A water-cooled cone hangs inside a crystal furnace on two pipes, which carry it and bring its water. Each pipe hangs from a lift arm outside the vacuum. Datum: the arm's underside, z = 0, on the pipe's axis.

- Arm: 25 thick, hole 24.2. A recess in its underside, 32 across and 2.3 deep, holds an O-ring 23 x 3. An M24 nut, 21.5 high, goes on top.
- Above the nut, a socket with a G1/2 thread takes the hose.
- The cone's ring has its top at z = -940, with a hole 30 across and 15 deep, and a 14 water passage below. The joint must be vacuum-tight.
- The pipe moves 200 up and down through a port of 56 bore.
- Load: 6 kN along the axis if the cone jams.
- Water at 4 bar inside; vacuum, hot argon and silicon monoxide outside.
- 400 a year.

One piece should carry the load and the water, because every joint inside the vacuum is a possible leak. So the pipe is turned from thick-walled 316L tube with a 14 mm bore throughout, matching the ring's passage.

The body is 40 mm across and leaves 8 mm all round in the port. Its upper shoulder lands on the arm outside the 32 mm recess, on a rim 4 mm wide, so metal meets metal and the O-ring is not crushed. At the foot it steps down to 30 mm for the ring's hole, and the step rests on the ring's top for welding.

Above the arm follow an M24 thread up to 55 mm and G1/2 up to 69 mm. Nuts are picked by gauge, as a tight one catches on the G1/2 crests. The weakest section is the M24 root, 20.3 mm round the 14 mm bore: 170 mm². A jam at 6 kN gives 35 MPa.

The model, in build123d:

```python
"""Jacket pipe. Its shoulder lands on the lift arm, outside the seal's recess."""

from build123d import *

LID_Z = 4000  # main shell to lid
G_HALF = (21, 1.814)  # ISO 228, G1/2


def grid(us, vs):
    return [(u, v) for u in us for v in vs]


def both(size, middle=0):
    return middle - size, middle + size


TOP_FELT_Z = 3790
SHIELD_RODS = grid(both(535), [-316])
LID = Pos(0, 0, LID_Z)
JACKET_PIPES = grid(both(415), [0])
LID_PORTS = [Pos(x, y, z) * Rot(0, 0, 180 * (x < 0)) for places, z in ((JACKET_PIPES, 600), (SHIELD_RODS, 490)) for x, y in places]
LID_LIFTS = [LID * port for port in LID_PORTS]
JACKET_LIFTS, SHIELD_LIFTS = LID_LIFTS[:2], LID_LIFTS[2:]
SHIELD_TRAVEL = (-200, 0)
JACKET_ARM_Z, SHIELD_ARM_Z = 430, 360  # the lift arms above their ports
LIFT_ARMS = [lift * Pos(0, 0, z) for lifts, z in ((JACKET_LIFTS, JACKET_ARM_Z), (SHIELD_LIFTS, SHIELD_ARM_Z)) for lift in lifts]
SHIELD_Z = TOP_FELT_Z - SHIELD_TRAVEL[0]
JACKET_Z, JACKET_RING_H, JACKET_SOCKET, JACKET_TAIL = SHIELD_Z + 50, 50, 15, 55
JACKET_PIPE_L = LIFT_ARMS[0].position.Z - JACKET_Z - JACKET_RING_H + JACKET_SOCKET
BRANCH_D = G_HALF[0]


def outline(*corners):
    """A polygon; a third number rounds that corner."""
    points = [c[:2] for c in corners]
    clockwise = sum(p[0] * q[1] - q[0] * p[1] for p, q in zip(points, points[1:] + points[:1])) < 0
    with BuildSketch(mode=Mode.PRIVATE) as sketch:
        Polygon(*(points[::-1] if clockwise else points), align=None)
        for u, v, radius in (c for c in corners if len(c) == 3):
            fillet(sketch.vertices().sort_by_distance((u, v, 0))[0], radius)
    return sketch.sketch


def turned(*profile, mode=Mode.ADD):
    """Revolves a profile of (r, z) about z."""
    revolve(Plane.XZ * outline(*profile), Axis.Z, mode=mode)


def ring(outside, inside, a, b, mode=Mode.ADD):
    turned((inside / 2, a), (outside / 2, a), (outside / 2, b), (inside / 2, b), mode=mode)


with BuildPart() as part:
    ring(30, 14, -JACKET_PIPE_L, 0)
    ring(40, 14, JACKET_SOCKET - JACKET_PIPE_L, 0)
    ring(24, 14, 0, JACKET_TAIL)
    ring(BRANCH_D, 14, 0, JACKET_TAIL + 14)

result = part.part
```
